- Job: carry the ratings of an industrial robot on the lid of its battery box, and hide the ends of the studs that are pressed into that lid.
- Lid: flat, painted aluminium, 60 × 160 mm. Datum: its centre, x across and y along.
- Stud ends, flush, in Ø3 holes: (±16, 2), (±16, −60) and (±13, 35.5).
- Lid screws: heads Ø7.6 at (±20, ±73). They are undone at each battery change and must stay free.
- Environment: coolant mist, dust, wiping with solvents. No load.
- Needed: 400 a year.

The plate has to cover every stud end and leave the four screw heads clear. The lowest holes reach y = −61.5 and the heads begin at 69.2, so a half length of 65 covers the holes by 3.5 mm and leaves 4.2 mm to the heads. I keep the plate symmetrical, 130 mm long, so it can't be put on the wrong way round for the studs. At 44 mm wide it passes the outermost holes by 4.5 mm on each side. It needs such a margin lengthwise too, since nothing locates it on the lid: a plate 124 mm long would pass the lowest holes by only 0.5 mm and, glued 1 mm too high, would bare the edge of two stud ends.

Aluminium sheet of 1 mm lies flat on the lid and doesn't rust in mist. It is laser-cut, tumbled and anodised. The corners are rounded by 2 mm so they don't catch a cloth. There are no screw holes: adhesive holds a plate that carries no load, and the lid stays closed. The face is left plain for the legend.

The model, in FreeCAD:

```python
"""Rating plate."""

import FreeCAD as App
import Part
from FreeCAD import Vector

a, b = 22, 65  # half the width and half the length
radius = 2
thickness = 1

plate = Part.makeBox(2 * a, 2 * b, thickness, Vector(-a, -b, 0))
corners = [e for e in plate.Edges if e.BoundBox.ZLength > thickness / 2]

result = plate.makeFillet(radius, corners)
Part.show(result)
```
